- Axle of a drone's outrunner motor, which hangs with its propeller below. 8,000 a year.
- Heights from the shaft's lower end: 0 to 3 mm centres the propeller hub (bore 6.05); 3 to 11.5 mm is pressed into the aluminium bell (bore 5.98).
- Two ball bearings, 6 mm bore and 5 mm wide, sit at 11.5 to 16.5 mm and 22 to 27 mm. They must push on by hand.
- A 0.5 mm shim lies on the upper bearing, and a DIN 6799 clip of size 5 (0.7 mm thick) on the shim. At rest, bell and propeller, under 0.2 kg, hang on that clip.
- In flight the thrust goes from the bell straight into the lower bearing. Torque passes by screws from bell to hub.
- Up to 4,700 rpm, in damp air.

Neither thrust nor torque passes along this shaft. It has to run true, fit two bearings and resist rust. So it stays one plain diameter, 5.99 mm over its whole length, which can be ground in one pass and keeps both bearings, bell and hub in line.

I choose 420 stainless: it is turned soft, then hardened so that the inner rings don't wear it, and ground to size last, to 5.987 to 5.992 mm. A full 6.00 mm would be 0.02 mm tight in the bell, but also up to 0.008 mm tight in the bearings, whose bores run from 5.992 to 6.000 mm: not every one would push on by hand. At the ground size none is tight, and the bell, at its bore of 5.98 mm, still grips the shaft by 0.007 to 0.012 mm. The resting rotor hangs by that grip, so I ask the bell's designer to let the bore run no wider than 5.98 mm.

The clip's groove is 5 mm across and 0.75 mm wide, and starts at 27.5 mm, right above the shim. It lies outside both bearings, so it doesn't weaken the loaded length. The shaft ends at 29.4 mm, which leaves a land of 1.15 mm above the groove to carry the hanging rotor. Chamfers of 0.3 mm at both ends lead it into bearings and bell.

The model, in build123d:

```python
"""Motor shaft. z points up; the shaft's lower end lies at z = -64."""

import math
from functools import cache
from build123d import *

SHAFT_D = 5.99  # ground to 5.987 to 5.992: the bearings push on by hand, the bell grips
SHAFT_TOP = -34.6
SHAFT_END = -64
BEARING_W = 5
UPPER_BEARING = -42
SHIM_T = 0.5
SHAFT_GROOVE_D = 5
SHAFT_CLIP_T = 0.7


def rect(a0, a1, b0, b1, radius=0):
    return [(a0, b0, radius), (a1, b0, radius), (a1, b1, radius), (a0, b1, radius)]


def outline(corners, level=0, inset=0, axis="z"):
    """A sketch square to the axis: a polygon of corners (a, b, radius), drawn in by inset."""
    flat = [Vector(c[0], c[1]) for c in corners]
    hand = math.copysign(1, sum(a.cross(b).Z for a, b in zip(flat, flat[1:] + flat[:1])))
    lay = {"z": lambda p: (p.X, p.Y, level), "y": lambda p: (p.X, level, p.Y), "x": lambda p: (level, p.X, p.Y)}[axis]
    bends = []
    for k, corner in enumerate(corners):
        into, out = (flat[k] - flat[k - 1]).normalized(), (flat[(k + 1) % len(flat)] - flat[k]).normalized()
        point = flat[k] + Vector(-into.Y - out.Y, into.X + out.X) * (hand * inset / (1 + into.dot(out)))
        if len(corner) < 3 or not corner[2]:
            bends.append([lay(point)])
            continue
        turn = math.atan2(into.cross(out).Z, into.dot(out))
        radius = max(corner[2] - inset * hand * math.copysign(1, turn), 0.4)
        leg, bulge = radius * math.tan(abs(turn) / 2), radius / math.cos(turn / 2) - radius
        bends.append([lay(point - into * leg), lay(point + (out - into).normalized() * bulge), lay(point + out * leg)])
    edges = []
    for before, bend in zip(bends[-1:] + bends, bends):
        edges.append(Edge.make_line(before[-1], bend[0]))
        if len(bend) > 1:
            edges.append(Edge.make_three_point_arc(*bend))
    return Face(Wire(edges))


def turned(profile, mode=Mode.ADD):
    """Feature: corners (r, z, radius) revolved about z."""
    revolve(outline(profile, axis="y"), Axis.Z, mode=mode)


CLIP_Z = UPPER_BEARING + BEARING_W + SHIM_T


@cache
def make_motor_shaft():
    r = SHAFT_D / 2
    with BuildPart() as shaft:
        turned([(0, SHAFT_TOP), (r - 0.3, SHAFT_TOP), (r, SHAFT_TOP - 0.3), (r, SHAFT_END + 0.3), (r - 0.3, SHAFT_END), (0, SHAFT_END)])
        turned(rect(SHAFT_GROOVE_D / 2, SHAFT_D, CLIP_Z, CLIP_Z + SHAFT_CLIP_T + 0.05), Mode.SUBTRACT)
    return shaft.part


result = make_motor_shaft()
```
